Left half of a dancing robot's shin, on the undriven side of knee and ankle. Datum: knee axis, with x up, y rearward and depth measured from the seam. Sizes in mm.

- Knee bearing: 6.0 shank, depth 19.6 to 22.5, pressed in here. The thigh's face is at depth 17.5, in a recess that leaves 19 in front of the axis.
- Ankle motor: axis x -60.5, case x -70.5 to -30.5, 20.1 wide, face at depth 14. The ankle fork's cheek is at depth 18.3, its floor 16.5 under the ankle axis.
- Three 1.4 wires coil round both bearings. The knee's coil ends 16 below its axis and needs holding; the ankle's opens to radius 11 and lies in this half.
- Right half: its 2 x 8 screws arrive at (x -29, y -21.5) and (-25.3, 12.7), through 3.7 sockets.
- Loads: 23 N on one leg, 1.9 N m from the ankle motor.
- 20,000 a year.

With bearings on this side and no horn, the wires have the space to themselves and all run down this half. It is a 2 mm ABS moulding, closed by screws from the right.

At the knee it forms a hollow cheek from depth 18.3, 0.8 mm clear of the thigh, with a radius of 18.7 to turn in the recess. A boss with a 5.92 mm bore holds the bearing's shank. Two jaws below it grip the end of the coil in a slit a little narrower than a wire.

At the ankle the shell narrows to a depth of 17.5 and ends 15.7 mm under the axis, so the fork swings past. Ribs grip the motor 0.04 mm tight, and fingers beside it clamp the wires to the case. A 24.8 mm hole round the stub gives the coil its 11 mm radius plus the wire.

Two bosses with 3.5 mm spigots take the screws. They are tied to the wall beside them, just below the open knee.

The part in build123d (millimetres):

```python
"""Shin left half. It is drawn with depth toward +Z and mirrored at the end, so in the result depth runs toward -Z."""

import math
from bisect import bisect
from functools import cache
from itertools import accumulate
from build123d import *

KNEE_Z = 133.5
ANKLE_Z = 73
WALL = 2
DRAFT = 1
FINE_DRAFT = 0.6  # ribs, bosses and bores
RIB = 1  # at its tip
LIMB = 17.5  # half the width of a limb between the cheeks of a fork
FORK = 18.3  # inner face of a cheek
CHEEK = 25.5  # outer face of a cheek
BEYOND = 70  # past every shell, from its seam
PILOT, CLEAR, HEAD_HOLE = 1.6, 2.3, 4.3
GRIP = 6.4  # of a thread in its boss
BOSS_D, WELL_D, SPIGOT_D, SPIGOT_H = 4.2, 6.6, 3.5, 1
FLOOR = 1.6  # under a screw's head
TIGHT = 0.08  # interference of pegs, dowels and idlers
SERVO_NEAR, SERVO_FAR, SERVO_W, SERVO_FACE = 10, 30, 20.1, 14
SERVO_CASE = [(-SERVO_NEAR, -SERVO_W / 2, 7), (SERVO_FAR, -SERVO_W / 2, 2), (SERVO_FAR, SERVO_W / 2, 2), (-SERVO_NEAR, SERVO_W / 2, 7)]
CASE_SCREW = 10.5
CRUSH = 0.04
HORN_OUT = 21.5
IDLER_D, IDLER_TOP, IDLER_SHANK, IDLER_END = 9.6, 19.6, 6, 22.5
PEG_CIRCLE, PEG_D = 14, 3.5
POST_W, POST_L = 4, 6  # under a peg, across and along its circle
SHAFT_HOLE = 12.4
LEAD_HOLE = 24.8  # round an idler and under its cheek; the lead's slack lies in it
WIRE = 1.4
CLIP, JAW, CLIP_R = WIRE - 0.1, 1.4, 16  # slit that grips three wires, its jaws, and their distance from a joint's axis
KNEE_R = 18.7  # cheeks of the shin
ANKLE_DROP = ANKLE_Z - KNEE_Z
SHIN_ROWS = [(ANKLE_DROP - 15.7, -15.7, 15.7, LIMB, 5.5), (-43, -17, 15.7, LIMB, 5.5), (-36, -21.5, 16, 20, 5), (-29, -28, 17.5, 24, 5), (-24, -31, KNEE_R, 25.5, 5), (-17, -25.5, KNEE_R, 25.8, 4.8), (-9, -19.4, KNEE_R, 25.8, 4.4), (KNEE_R, -KNEE_R, KNEE_R, 25.8, 4.2)]
SHIN_RIM = [(-24.5, -45, 0), (30, -45, 0), (30, 30, 0), (-21, 30, 0), (-21, 4, 0), (-24.5, -4, 0)]  # the open knee
SHIN_SCREWS, SHIN_TIES = [(-29, -21.5), (-25.3, 12.7)], (220, 105)


def slope(degrees):
    return math.tan(math.radians(degrees))


def outline(corners, grow=0.0, z=0.0):
    """A closed line round corners (x, y, radius), moved outward by grow."""
    points = [Vector(x, y, z) for x, y, _ in corners]
    hand = math.copysign(1, sum(a.cross(b).Z for a, b in zip(points, points[1:] + points[:1])))
    stations = []
    for k, (point, (_, _, radius)) in enumerate(zip(points, corners)):
        before, after = (point - points[k - 1]).normalized(), (points[(k + 1) % len(points)] - point).normalized()
        turn = math.atan2(before.cross(after).Z, before.dot(after))
        outward = Vector((before + after).Y, -(before + after).X).normalized() * hand
        point += outward * (grow / math.cos(turn / 2))
        radius = radius and max(radius + grow * math.copysign(1, turn * hand), 0.2)
        run = radius * math.tan(abs(turn) / 2)
        stations.append((point - before * run, point + (after - before).normalized() * (radius / math.cos(turn / 2) - radius), point + after * run))
    edges = []
    for (start, middle, end), following in zip(stations, stations[1:] + stations[:1]):
        if start != end:
            edges.append(Edge.make_three_point_arc(start, middle, end))
        edges.append(Edge.make_line(end, following[0]))
    return Wire(edges)


def rectangle(x0, x1, y0, y1, radius=0.0):
    return [(x0, y0, radius), (x1, y0, radius), (x1, y1, radius), (x0, y1, radius)]


def prism(corners, z0, z1, grow=0.0, draft=DRAFT, edge=0.0):
    """That outline at z0, drawn to z1 and narrowing by the draft (a negative one widens); edge rounds its rim at z1."""
    solid = Solid.make_loft([outline(corners, grow, z0), outline(corners, grow - abs(z1 - z0) * slope(draft), z1)], ruled=True)
    return solid.fillet(edge, solid.edges().filter_by_position(Axis.Z, z1 - 0.001, z1 + 0.001)) if edge else solid


def turned(profile, angle=360):
    """A profile (radius, z) or (radius, z, rounding) revolved about Z."""
    return Solid.revolve(Face(Plane.XZ * outline([(*p, 0)[:3] for p in profile])), angle, Axis.Z)


def pin(x, y, z0, z1, d, draft=FINE_DRAFT):
    """A round boss or bore: d across at z0, and wider by the draft toward z1."""
    return Pos(x, y) * turned([(0, z0), (d / 2, z0), (d / 2 + abs(z1 - z0) * slope(draft), z1), (0, z1)])


def section(x, y0, y1, high, n, ridge, base, lean):
    """The outline across X at x: y0 to y1 wide at its base and high at the ridge; its flanks lean in by the draft."""
    lean, fine = min(lean * high, 0.3 * (y1 - y0)), []
    for k in range(401):
        across, rise = math.cos(k * math.pi / 400), math.sin(k * math.pi / 400) ** (2 / n) if 0 < k < 400 else 0
        half = (y1 - ridge if across > 0 else ridge - y0) - lean * rise
        fine.append(Vector(x, ridge + half * math.copysign(abs(across) ** (2 / n), across), base + high * rise))
    run = [0, *accumulate((b - a).length for a, b in zip(fine, fine[1:]))]
    spots = [(bisect(run, s := run[-1] * k / 14) - 1, s) for k in range(1, 14)]
    points = [fine[0], *(fine[i] + (fine[i + 1] - fine[i]) * ((s - run[i]) / (run[i + 1] - run[i])) for i, s in spots), fine[-1]]
    ways = [Vector(0, -lean, way * high).normalized() * (run[-1] / 14) for way in (1, -1)]
    return Wire([Edge.make_spline(points, ways, parameters=list(range(15)), scale=False), Edge.make_line(points[-1], points[0])])


def rounded(row, depth, how):
    """Rows that close an end over depth: a "dome", or a barrel about "y" or "z"."""
    x, y0, y1, high, n, ridge = row
    rows = []
    for f in (0.12, 0.2, 0.3, 0.4, 0.5, 0.6, 0.7, 0.8, 0.87, 0.93, 0.97, 0.99, 1):
        full = (1 - (1 - f * f) ** (n / 2)) ** (1 / n)
        fy, fz = {"dome": (f, f), "y": (full, f), "z": (f, full)}[how]
        rows.append((x + depth * (1 - math.sqrt(1 - f * f)), ridge + (y0 - ridge) * fy, ridge + (y1 - ridge) * fy, high * fz, n, ridge))
    return rows


def even(rows, step):
    """Rows at even steps, on curves that pass through the given ones and never overshoot them."""
    steps = [math.hypot(b[0] - a[0], max(abs(v - u) for u, v in zip(a[1:4], b[1:4]))) for a, b in zip(rows, rows[1:])]
    rates = [[(v - u) / h for u, v in zip(a, b)] for a, b, h in zip(rows, rows[1:], steps)]
    slopes = [rates[0], *([2 * p * q / (p + q) if p * q > 0 else 0 for p, q in zip(a, b)] for a, b in zip(rates, rates[1:])), rates[-1]]
    out, count = [], max(round(sum(steps) / step), 12)
    for i in range(count):
        s, k = i * sum(steps) / (count - 1), 0
        while k < len(steps) - 1 and s > steps[k]:
            s, k = s - steps[k], k + 1
        t, h = s / steps[k], steps[k]
        out.append([(1 + 2 * t) * (1 - t) ** 2 * a + t * (1 - t) ** 2 * h * p + t * t * (3 - 2 * t) * b + t * t * (t - 1) * h * q for a, b, p, q in zip(rows[k], rows[k + 1], slopes[k], slopes[k + 1])])
    return out


def body(rows, inset=0.0, start=None, end=None, base=0.0, step=4.5):
    """A smooth half body along X over z = base. start, end: (depth, how) closes that end. step: between its sections.
    With inset: the room inside a wall of that thickness, which runs 1 past the seam and past an open end."""
    rows = [(*r[:5], r[5] if len(r) > 5 else (r[1] + r[2]) / 2) for r in rows]
    near = lambda rows: [(rows[max(k - 1, 0)], rows[min(k + 1, len(rows) - 1)]) for k in range(len(rows))]
    steep = lambda a, b, i: math.hypot(1, (b[i] - a[i]) / (b[0] - a[0]))
    past = 1 if inset else 0
    rows = [(r[0], r[1] + inset * steep(a, b, 1), r[2] - inset * steep(a, b, 2), r[3] - inset * steep(a, b, 3) + past, *r[4:]) for r, (a, b) in zip(rows, near(rows))]
    for way, how in ((1, start), (-1, end)):
        first, *rest = rows[::way]
        first = (first[0] + way * (inset if how else -past), *first[1:])
        rows = ((rounded(first, way * (how[0] - inset), how[1]) if how else [first]) + rest)[::way]
    rows = even(rows, step)
    return Solid.make_loft([section(*r, base - past, slope(1.5) * min(max(steep(a, b, 1), steep(a, b, 2)), 4)) for r, (a, b) in zip(rows, near(rows))])


@cache
def shin_skin(inset=0.0):
    return body(SHIN_ROWS, inset, (15.7, "z"), (KNEE_R, "z"), step=4)


def knee_slot(grow=0.0):
    return prism(SHIN_RIM, FORK + grow, -3, grow, -DRAFT)


def ring_of_pegs():
    return [(PEG_CIRCLE / 2 * math.cos(a), PEG_CIRCLE / 2 * math.sin(a)) for a in (math.radians(45 + 90 * k) for k in range(4))]


def peg(x, y, tip, root, d=PEG_D):
    """Fits a hole in a horn, and so has no draft."""
    r = d / 2
    return Pos(x, y) * turned([(0, tip), (r - 0.3, tip), (r, tip + 0.3), (r, root), (0, root)])


def cheek_mount(driven, x=0.0):
    """Inside a cheek: four pegs on oblong posts, which bear the servo's stall torque, or the boss that holds an idler."""
    if not driven:
        bore = (IDLER_SHANK - TIGHT) / 2
        return [Pos(x, 0) * turned([(bore + 0.3, IDLER_TOP), (IDLER_D / 2, IDLER_TOP), (IDLER_D / 2 + 0.2, CHEEK + 6), (0, CHEEK + 6), (0, IDLER_END + 0.2), (bore, IDLER_END + 0.2), (bore, IDLER_TOP + 0.3)])]
    post = prism(rectangle(-POST_W / 2, POST_W / 2, -POST_L / 2, POST_L / 2, 1.9), HORN_OUT, CHEEK + 6, draft=-FINE_DRAFT)
    return [Pos(x + u, v) * Rot(0, 0, math.degrees(math.atan2(v, u))) * post.fuse(peg(0, 0, FORK + 0.05, HORN_OUT + 1)) for u, v in ring_of_pegs()]


def rib(x0, x1, y0, y1, low):
    """Stands on the inside of a shell and reaches down to low."""
    return prism(rectangle(x0, x1, y0, y1), low, 45, draft=-FINE_DRAFT)


def lead_clip(x, y=0.0, low=FORK + 0.05):
    """Two round-edged jaws inside a cheek. They grip the end of a joint's coil, which runs along X."""
    return [prism(rectangle(x - JAW, x + JAW, y + s * (CLIP / 2 + 0.03), y + s * (CLIP / 2 + JAW), 0.6), low, 45, draft=-FINE_DRAFT) for s in (1, -1)]


NOSE_RIBS = [Rot(0, 0, angle) for angle in (135, -135)]


def servo_cradle(leads=False, far=23.5, ends=True):
    """Ribs that grip a servo whose axis is Z, and the pad for its case screw.
    leads: this side has no screw; they run under its rib, whose fingers clamp them to the case."""
    half, low = RIB / 2, 8 if leads else 6.5
    ribs = [rib(x - half, x + half, -15, 15, low) for x in ([far] if leads else [-2, far])]
    ribs += [turn * rib(9, 17.5, -half, half, low) for turn in NOSE_RIBS]
    ribs += [rib(SERVO_FAR - 4, SERVO_FAR + 3, y - half, y + half, low) for y in (-5.5, 5.5) if ends]
    case = prism(SERVO_CASE, SERVO_FACE, 0, -CRUSH, -FINE_DRAFT)
    fingers = [rib(far - half, far + half, s * (SERVO_W / 2 + CLIP + 0.05), s * 15, 1.8) for s in (1, -1)]
    return [r - case for r in ribs] + (fingers if leads else [pin(CASE_SCREW, 0, SERVO_FACE, 30, WELL_D)])


def lead_hole(low, x=0.0):
    return pin(x, 0, low, LIMB + 0.5, LEAD_HOLE, 0)


def shaft_holes(leads=False, x=0.0):
    """For a servo's shaft and its case screw, or for its idler with the lead round it; the ribs at the case's nose stay, under the coil."""
    if leads:
        return [lead_hole(5, x).cut(*[turn * prism(rectangle(9, 20, -1, 1), 0, SERVO_FACE - 1.3, draft=0) for turn in NOSE_RIBS])]
    return [pin(0, 0, SERVO_FACE - 2, LIMB + 0.5, SHAFT_HOLE, 0), counterbore(CASE_SCREW, 0, SERVO_FACE - 1, SERVO_FACE + FLOOR, LIMB + 0.5)]


def counterbore(x, y, low, seat, top=BEYOND):
    r = HEAD_HOLE / 2
    return Pos(x, y) * turned([(0, low), (CLEAR / 2, low), (CLEAR / 2, seat), (r, seat), (r + (top - seat) * slope(FINE_DRAFT), top), (0, top)])


def posts(spots, wells, low=-2.0):
    """Bosses that take a screw's thread, or wider wells that take its head."""
    return [pin(x, y, low, BEYOND, WELL_D if wells else BOSS_D) for x, y in spots]


def ties(spots, angles, wells, low=-2.0):
    """Join bosses fully to the wall beside them, which lies at that angle."""
    half = 0.36 * (WELL_D if wells else BOSS_D)
    return [Pos(x, y) * Rot(0, 0, angle) * prism(rectangle(0, 7, -half, half), low, BEYOND, draft=-FINE_DRAFT) for (x, y), angle in zip(spots, angles)]


def well_holes(spots, low=0.0):
    """A socket for the other half's spigot, and the counterbore over it."""
    return [pin(x, y, low - 1, low + SPIGOT_H + 0.05, SPIGOT_D + 0.2, 0).fuse(counterbore(x, y, low, low + SPIGOT_H + FLOOR)) for x, y in spots]


def spigots(spots, low=0.0):
    r, tip = SPIGOT_D / 2, low - SPIGOT_H
    return [Pos(x, y) * turned([(0, tip), (r - 0.3, tip), (r, tip + 0.3), (r, low + 0.5), (0, low + 0.5)]) for x, y in spots]


def pilots(spots, room, low=-SPIGOT_H):
    """Pilot holes, at size in the middle of the grip: 0.6 past the screw's tip, and on to near the wall where a pin can reach so far."""
    ceilings = [max(p.Z for p, _ in room.find_intersection_points(Axis((x, y, 0), (0, 0, 1)))) for x, y in spots]
    ends = [round(min(max(top - 0.8, low + GRIP + 0.6), low + 10 * PILOT), 1) for top in ceilings]
    return [pin(x, y, end, low - 0.5, PILOT - 2 * (end - low - GRIP / 2) * slope(FINE_DRAFT)) for (x, y), end in zip(spots, ends)]


def screwed_half(skin, spots, wells, inside=(), holes=()):
    """A half shell with what stands inside it and its holes. wells: the screws enter on this side."""
    with BuildPart() as half:
        add(skin())
        add(skin(WALL).cut(*posts(spots, wells), *inside), mode=Mode.SUBTRACT)
        if wells:
            add(well_holes(spots), mode=Mode.SUBTRACT)
        else:
            add(spigots(spots))
            add(pilots(spots, skin(WALL)), mode=Mode.SUBTRACT)
        add(holes, mode=Mode.SUBTRACT)
    return half.part


def shin_half(wells):
    servo, clip = Pos(ANKLE_DROP, 0), [] if wells else lead_clip(-CLIP_R)
    return screwed_half(shin_skin, SHIN_SCREWS, wells, [*[servo * f for f in servo_cradle(not wells)], *cheek_mount(wells), *clip, *ties(SHIN_SCREWS, SHIN_TIES, wells)], [*[servo * h for h in shaft_holes(not wells)], knee_slot()])


shape = shin_half(False)
plane = Plane.XY

with BuildPart() as other:
    add(shape)
    mirror(about=plane, mode=Mode.REPLACE)

result = other.part
```
